An 8 mm shaft in a robot's wrist carries a mitre gear at one end and a reducer's input at the other. It needs a carrier that can be fitted with its bearings on the bench. Levels run from the gear's apex toward the tool.

- Bearings: two, 8 x 16 x 5 mm. Outer faces at levels 21.5 and 45; a 13.5 mm spacer clamps their inner rings apart.
- Aluminium wrist: 23 mm bore, seat at level 41 inside a 50 mm recess, four M3 threads on a 30 mm circle.
- The shaft's collar behind the gear ends at 21.5.
- A cam 35 mm across turns from level 50.5 on.
- Gear forces: below 100 N.
- Greased, up to 5,100 rpm; 1,000 a year.

The two bearings must line up, so both seats belong in one small turned part. I make it from C45 bar: the wall round the bearings is only 3.5 mm, and steel keeps its grip on their rings as the wrist warms up.

The nose is 22.96 mm across for the 23 mm bore and 19.5 mm long. A 37 mm flange, 4 mm thick, takes four 3.4 mm holes on the 30 mm circle. M3 heads on it end near level 48, clear of the cam.

The bearing seats are 15.99 mm, a light press. Between them a 14 mm bore leaves a shoulder for the outer rings. I make that shoulder 13.46 mm long, 0.04 mm less than the spacer, so the inner rings clamp on the spacer and the balls aren't squeezed. After turning, the flange is drilled on the mill and the part is blackened.

The part in CadQuery (millimetres):

```python
"""Twist quill."""

import cadquery as cq

FIT = 0.04
PRESS = 0.01
LEAD = 0.5
BORE_LEAD = 0.3
M3_CLEAR = 3.4
MINI_SPLINE_T = 6
MINI_BACK = 5
WRIST_FOOT = 53
QUILL = 23
QUILL_FLANGE = (37, 4)
QUILL_PCD = 30
MINI_AT = WRIST_FOOT - MINI_SPLINE_T / 2
SMALL_BEARING = (8, 16, 5)
MITRE_BACK = 20
COLLAR = (10.5, 1.5)
INNER_BEARING, TWIST_SEAT = MITRE_BACK + COLLAR[1], MINI_AT - MINI_BACK
QUILL_SEAT = TWIST_SEAT - QUILL_FLANGE[1]

neck = (QUILL - FIT) / 2
flange = QUILL_FLANGE[0] / 2

# Seats for the two bearings of a mitre shaft, with a shoulder between them that is a little shorter than their spacer.
seat = (SMALL_BEARING[1] - PRESS) / 2
shoulder = (SMALL_BEARING[1] - 2) / 2
shoulder_start = INNER_BEARING + SMALL_BEARING[2]
shoulder_end = TWIST_SEAT - SMALL_BEARING[2] - FIT

outside = [
    (neck - LEAD, INNER_BEARING),
    (neck, INNER_BEARING + LEAD),
    (neck, QUILL_SEAT),
    (flange - LEAD, QUILL_SEAT),
    (flange, QUILL_SEAT + LEAD),
    (flange, TWIST_SEAT - LEAD),
    (flange - LEAD, TWIST_SEAT),
]
inside = [
    (seat + BORE_LEAD, INNER_BEARING),
    (seat, INNER_BEARING + BORE_LEAD),
    (seat, shoulder_start),
    (shoulder + BORE_LEAD, shoulder_start),
    (shoulder, shoulder_start + BORE_LEAD),
    (shoulder, shoulder_end - BORE_LEAD),
    (shoulder + BORE_LEAD, shoulder_end),
    (seat, shoulder_end),
    (seat, TWIST_SEAT - BORE_LEAD),
    (seat + BORE_LEAD, TWIST_SEAT),
]

result = (
    cq.Workplane("XZ")
    .polyline(outside + inside[::-1])
    .close()
    .revolve(360, (0, 0, 0), (0, 1, 0))
    .faces(">Z")
    .workplane(origin=(0, 0, TWIST_SEAT))
    .polarArray(QUILL_PCD / 2, 45, 360, 4)
    .hole(M3_CLEAR)
)
```
